Three NH size 1 fuse links hang 57 mm apart in a switch's lid; one part must lock them all, free them at a leftward push of 20 N at most, and return by itself. From the links' middle (x, y up) and mounting plate (z), it slides in a tray (y 42–71, floor z 97, R1 at the upper edge, open at x 91) under a window (z 108.5, falling 2:7 beyond x ±63) ending at x 65, past ribs (x ±27.5–34, to y 49.7); each lug's 20 mm head enters from behind at y 37.5–44.5, then drops to y 31–34, z 80–90, in a well to y 45. A well (x -84.5 to -68, y 42–69, floor z 79.8) holds a rib at x -78.6, y 45; probes need 6.5 mm holes at y 56, and 30,000 V-0 parts a year must suit -5 to 35 °C.

One push frees three links and nothing else returns the part, so noses, button and spring are one moulding of unfilled PA6 V0. All of it draws in depth, so two plates mould it.

- **Noses:** each overlaps its lug's head by about 2 mm. A 3 x 5 mm ramp lets an entering head push it aside, and the well's wall backs it. A 3.5 mm stroke clears the head by over 1 mm; notches round the lid's ribs stop it both ways.
- **Spring:** a folded strip, 1.3 to 1.6 mm thick and 22 mm high, grows from the left nose. It is bent 1.2 mm at rest and 4.7 mm when pressed. Dry PA6, at about 3,000 MPa, sets the thickness: it takes 3 x 3,000 MPa x 6.0 mm⁴ x 4.7 / (2 x 21³) = 14 N. A strip 0.3 mm thicker, with 10.3 mm⁴, would take 23.5 N, which is 3.5 N over the limit. Moist, at 1,400 MPa, the strip takes 6 N, and at rest still pushes with 1.6 N, about six times the part's weight. This needs testing. A glass-filled grade, about four times as stiff, would exceed 20 N.
- **Rim:** a 0.8 mm chamfer clears the tray's round corner.

CAD program (build123d, mm):

```python
"""Release slider."""

from math import copysign
from build123d import *

HALF, FRONT, FACET_X, FACET_DROP = 91, 110.5, 63, 8
WALL = 2.5
THIN = 2
ROUND = 1
DRAFT = 0.5
PLAY = 0.3
SEAM = 0.2
BARB = 0.6
PITCH = 57
POLES, BETWEEN = (-PITCH, 0, PITCH), (-PITCH / 2, PITCH / 2)
LUG_Z = (80, 90)
RIM = 72
SHELF_Y = 91
TRAY_Y = 42
TRAY_Z = 97
RIB_END = 49.7
SLIDE = 8
PROBE_YS = (64, -41.5)
PROBE_D = 6.5
SLIDER_X, SLIDER_Y, NOTCH_L, STROKE = (-65.5, 69), (42.5, 70.7), 11, 3.5
LEAF = ((-67, 43.5), (-70.5, 43.5), (-73.5, 66), (-78, 66), (-79.15, 43.5))
LEAF_T, LEAF_R, LEAF_TOP = 1.6, 2, 102.5
LEAF_FOOT = 80.5
RELIEF = 0.8
THUMB_XS, THUMB_RIB, DIMPLE = (72, 75), (1.4, 7), 0.6
NOSE_X, NOSE_Y, NOSE_RAMP, NOSE_ROOT, CEILING = (-11.6, -7.8), (34.3, 44.6), (3, 5), ((-11, -2.5), (41.5, 44)), 105
CUT = Mode.SUBTRACT
SUNK = THIN + PLAY


def about(width, middle=0):
    return middle - width / 2, middle + width / 2


def wider(span, by):
    return span[0] - by, span[1] + by


def both_sides(half):
    return [(-x, z) for x, z in reversed(half)] + half


NOTCHES = (about(NOTCH_L, BETWEEN[0] + STROKE + (THIN - NOTCH_L) / 2), about(NOTCH_L, BETWEEN[1] + (NOTCH_L - THIN) / 2))


def patch(us, vs, at=(0,), mode=Mode.ADD):
    """A rectangle over two spans, repeated at each offset."""
    with Locations([(u + sum(us) / 2, sum(vs) / 2) for u in at]):
        Rectangle(abs(us[1] - us[0]), abs(vs[1] - vs[0]), mode=mode)


def drafted(outline, depth, mode=Mode.ADD, angle=DRAFT, radius=0):
    """Extrudes a sketch with sides that lean in; a radius rounds all edges but the sketch's own."""
    plane, solids = outline.workplanes[0], []
    for face in outline.sketch.faces():
        solid = Solid.extrude(face, plane.z_dir * depth)
        solid = solid.draft([f for f in solid.faces() if abs(f.normal_at().dot(plane.z_dir)) < 0.5], plane, copysign(angle, depth))
        edges = [e for e in solid.edges() if abs(plane.to_local_coords(e.center()).Z) > 0.1]
        solids.append(solid.fillet(radius, edges) if radius else solid)
    add(solids, mode=mode)


def pad(xs, ys, zs, at=(0,), mode=Mode.ADD, **form):
    """A rectangle at the first Z, extruded with draft to the second."""
    with BuildSketch(Plane.XY.offset(zs[0])) as plan:
        patch(xs, ys, at)
    drafted(plan, zs[1] - zs[0], mode, **form)


def across(corners, xs, mode=Mode.ADD):
    """A polygon in Y and Z, extruded over a span of X."""
    with BuildSketch(Plane.YZ.offset(xs[0])) as side:
        Polygon(*corners, align=None)
    return extrude(side.sketch, xs[1] - xs[0], dir=(1, 0, 0), mode=mode)


def along(corners, ys, mode=Mode.ADD):
    """A polygon in X and Z, extruded over a span of Y."""
    with BuildSketch(Plane.XZ.offset(-ys[0])) as section:
        Polygon(*corners, align=None)
    return extrude(section.sketch, ys[1] - ys[0], dir=(0, 1, 0), mode=mode)


def faceted(depth, xs, ys, foot=RIM, radius=0):
    """A drafted block whose top lies so deep under the lid's three front facets; a radius rounds its eaves."""
    top = FRONT - depth
    with BuildPart() as block:
        pad(xs, ys, (foot, FRONT + 1))
        eave = 2 * HALF - FACET_X
        along(both_sides([(FACET_X, top), (eave, top - 2 * FACET_DROP), (eave, 0)]), wider(ys, 1), Mode.INTERSECT)
        if radius:
            tops = block.edges().filter_by(Axis.Y).filter_by_position(Axis.Z, foot + 1, FRONT).sort_by(Axis.X)
            fillet([tops[0], tops[-1]], radius)
    return block.part


def slider_body():
    with BuildPart() as body:
        add(faceted(SUNK, (SLIDER_X[0], SLIDER_X[1] + 1), SLIDER_Y, TRAY_Z))
        add(Pos(STROKE, 0) * faceted(SUNK, (-HALF, HALF), (0, SHELF_Y)), mode=Mode.INTERSECT)
        add(faceted(0, (SLIDER_X[1], HALF), SLIDER_Y, TRAY_Z, ROUND))
        for x in THUMB_XS:
            add(faceted(-BARB, about(THUMB_RIB[0], x), about(THUMB_RIB[1], sum(SLIDER_Y) / 2), TRAY_Z))
        # Notches round the lid's ribs: the left one ends the stroke, the right one the return
        for xs in NOTCHES:
            pad(wider(xs, SEAM), (TRAY_Y - 1, RIB_END + 0.5), (FRONT - SUNK, TRAY_Z), mode=CUT)
    return body.part


with BuildPart() as slider:
    add(slider_body())
    inner = (SLIDER_X[0] + THIN + 1, SLIDER_X[1] + THIN + 1)
    pad(inner, (RIB_END + WALL, SLIDER_Y[1] - THIN), (TRAY_Z, CEILING), mode=CUT)
    for xs in ((inner[0], NOTCHES[0][0] - THIN), (NOTCHES[0][1] + THIN, NOTCHES[1][0] - THIN), (NOTCHES[1][1] + THIN, inner[1])):
        pad(xs, wider(SLIDER_Y, -THIN), (TRAY_Z, CEILING), mode=CUT)
    add(faceted(THIN, (SLIDER_X[1] + THIN, HALF - THIN), wider(SLIDER_Y, -THIN), TRAY_Z), mode=CUT)
    # The rim's chamfer clears the round corner of the tray
    across([(SLIDER_Y[1] - RELIEF, TRAY_Z), (SLIDER_Y[1], TRAY_Z), (SLIDER_Y[1], TRAY_Z + RELIEF)], (-HALF, HALF), CUT)
    # Probe holes, each under a shallow seat that the shut window's hole shows
    with Locations([(x, PROBE_YS[0] - SLIDE, FRONT) for x in POLES]):
        Hole(PROBE_D / 2)
    with Locations([(x, PROBE_YS[0], FRONT - SUNK) for x in POLES]):
        Hole(PROBE_D / 2, DIMPLE)
    # Noses that close the lug slots, backed by the wells' far walls; a lug's head cams them aside by the ramp
    tip = LUG_Z[0] + PLAY
    pad(*NOSE_ROOT, (TRAY_Z, CEILING), POLES)
    pad(NOSE_X, (NOSE_Y[0], NOSE_ROOT[1][1]), (TRAY_Z, CEILING), POLES)
    pad(NOSE_X, NOSE_Y, (TRAY_Z, tip), POLES)
    for x in POLES:
        edge = x + NOSE_X[1]
        along([(edge - NOSE_RAMP[0], tip), (edge, tip), (edge, tip + NOSE_RAMP[1])], wider(NOSE_Y, 1), CUT)
    # Folded return spring: about 1.6 N at rest and 6 N at the end of the stroke when moist, 14 N there when dry
    with BuildSketch(Plane.XY.offset(TRAY_Z)) as fold:
        with BuildLine(mode=Mode.PRIVATE) as leaf:
            FilletPolyline(*LEAF, radius=LEAF_R)
        SlotArc(leaf.wire(), LEAF_T)
    for z in (LEAF_FOOT, LEAF_TOP):
        drafted(fold, z - TRAY_Z)

result = slider.part
```
